- Double gear, second in a servo's train: driven by the motor's pinion, driving the next gear. One per servo, 50,000 a year.
- Datum: underside of the driven wheel, z 0, on the axis of a fixed 1.5 mm hardened pin. Deck at z -0.3.
- Driving pinion: 10 teeth, module 0.3, 20°, shift +0.35, z -0.3 to 1.1, centres 6.75. Reduction 3.5.
- Driven wheel: 40 teeth, module 0.3, shift -0.35, z 4.0 to 5.0, centres 7.5. Reduction 4.
- A fixed boss, 3.3 across, surrounds the pin up to z 2.1 and carries the gear's weight and thrust.
- Another gear on the same pin rests on top, at z 5.4.
- A fixed hood stands 5.65 from the axis.
- 4,300 rpm; 0.015 N m at stall, both ways; grease.

The ratios give a 35-tooth wheel and a 10-tooth pinion. The wheel is 10.89 over its tips, 0.2 clear of the hood. The pinion pushes with 0.015 / 0.0015 = 10 N on 1.0 of face, about 120 MPa at the root with a form factor of 0.28: too much for a plastic gear that reverses all the time, easy for hardened 42CrMo4.

The pin's boss stands where the wheel's hub would be. So the gear has a recess 3.8 across and 2.1 deep, and it rests on the boss at the recess's roof. The recess is deeper than the 1.0 wheel, so a cup with 0.8 walls joins wheel to pinion.

A hob can't run out against that cup, and a pressed joint has only 0.47 of rim between root and bore. Metal injection moulding forms it all in one piece. The bore is then reamed to 1.52, before hardening, so it needs gauging afterwards. A 0.2 collar below root diameter carries the gear above, clear of the teeth.

The part in FreeCAD (millimetres):

```python
"""First cluster."""

import math
import FreeCAD as App
import Part
from FreeCAD import Vector

FIT = 0.05
BREAK = 0.1
STAGES = [(0.3, 10, 35), (0.3, 10, 40), (0.3, 10, 40), (0.4, 10, 32)]
PRESSURE_ANGLE, SHIFT, ROOT_FILLET = 20, 0.35, 0.3  # in modules: pinions are shifted out, wheels in
PINION_THINNING, WHEEL_THINNING = 0.01, [0.05, 0.05, 0.04, 0.02]  # for backlash, stage by stage: under 1 degree at the horn
CLUSTERS = {1: (18.7, 20.8, 24.1, 1.0), 2: (22.7, 23.2, 26.0, 1.0), 3: (24.1, 24.1, 28.8, 1.5)}
THRUST = 0.2
RECESS_D = 3.8
CLUSTER_WEB = 0.8
CLUSTER_BORE = 1.52
NEAR = 0.004
ORIGIN, UP = Vector(0, 0, 0), Vector(0, 0, 1)


def tip_d(module, teeth, shift):
    return module * (teeth + 2 + 2 * shift)


def root_d(module, teeth, shift):
    return tip_d(module, teeth, shift) - 4.5 * module


def gap_first(teeth):
    """The turn that brings a tooth gap on to -x."""
    return 180 + 180 / teeth


def gear_plan(module, teeth, shift, thinning):
    """An involute spur gear with rounded roots, and a tooth on +x."""
    angle = math.radians(PRESSURE_ANGLE)
    pitch_r, tip_r, root_r = module * teeth / 2, tip_d(module, teeth, shift) / 2, root_d(module, teeth, shift) / 2
    base_r, round_r = pitch_r * math.cos(angle), ROOT_FILLET * module
    thick = module * (math.pi / 2 + 2 * shift * math.tan(angle)) - thinning
    round_turn = math.asin(round_r / (root_r + round_r))
    foot_r = (root_r + round_r) * math.cos(round_turn)

    def flank(r, side, beyond=0):
        roll = math.acos(min(1, base_r / r))
        half = thick / (2 * pitch_r) + math.tan(angle) - angle - math.tan(roll) + roll + beyond
        return Vector(r * math.cos(half), side * r * math.sin(half), 0)

    sides = []
    for side in (-1, 1):
        foot, root = flank(foot_r, side), flank(root_r, side, round_turn)
        centre = flank(root_r + round_r, side, round_turn)
        middle = centre + ((foot - centre) + (root - centre)).normalize() * round_r
        sides.append([Part.Arc(*[flank(r, side) for r in (tip_r, (base_r + tip_r) / 2, base_r)]),
                      Part.LineSegment(flank(base_r, side), foot),
                      Part.Arc(foot, middle, root)])
    tip = Part.Arc(flank(tip_r, -1), Vector(tip_r, 0, 0), flank(tip_r, 1))
    pitch = App.Rotation(UP, 360 / teeth)
    middle = Vector(root_r * math.cos(math.pi / teeth), root_r * math.sin(math.pi / teeth), 0)
    gap = Part.Arc(flank(root_r, 1, round_turn), middle, pitch.multVec(flank(root_r, -1, round_turn)))

    # from root to root, over the tip
    tooth = sides[0][::-1] + [tip] + sides[1] + [gap]
    edges = [curve.toShape().rotated(ORIGIN, UP, 360 * k / teeth) for k in range(teeth) for curve in tooth]
    return Part.Face(Part.Wire(edges))


def rims(part, radius, *heights):
    """The round edges of one radius at these heights."""
    return [e for e in part.Edges if isinstance(e.Curve, Part.Circle)
            and abs(e.Curve.Radius - radius) < NEAR and any(abs(e.Curve.Center.z - z) < NEAR for z in heights)]


n = 1
bore = CLUSTER_BORE

(wheel_module, _, wheel_teeth), (module, teeth, _) = STAGES[n - 1], STAGES[n]
under, face, top, width = CLUSTERS[n]
recess, length = face - under, top - under

wheel = gear_plan(wheel_module, wheel_teeth, -SHIFT, WHEEL_THINNING[n - 1])
wheel = wheel.rotated(ORIGIN, UP, gap_first(wheel_teeth)).extrude(UP * width)
pinion = gear_plan(module, teeth, SHIFT, PINION_THINNING)
pinion = pinion.translated(UP * width).extrude(UP * (length - THRUST - width))
bodies = [pinion, Part.makeCylinder(root_d(module, teeth, SHIFT) / 2 - FIT, length)]
if recess > width:
    bodies.append(Part.makeCylinder(RECESS_D / 2 + CLUSTER_WEB, recess + CLUSTER_WEB))
gear = wheel.multiFuse(bodies).removeSplitter()
if recess:
    gear = gear.cut(Part.makeCylinder(RECESS_D / 2, recess))
gear = gear.cut(Part.makeCylinder(bore / 2, length + 2, Vector(0, 0, -1)))
gear = gear.makeChamfer(BREAK + (CLUSTER_BORE - bore) / 2, rims(gear, bore / 2, recess))

result = gear
Part.show(result)
```
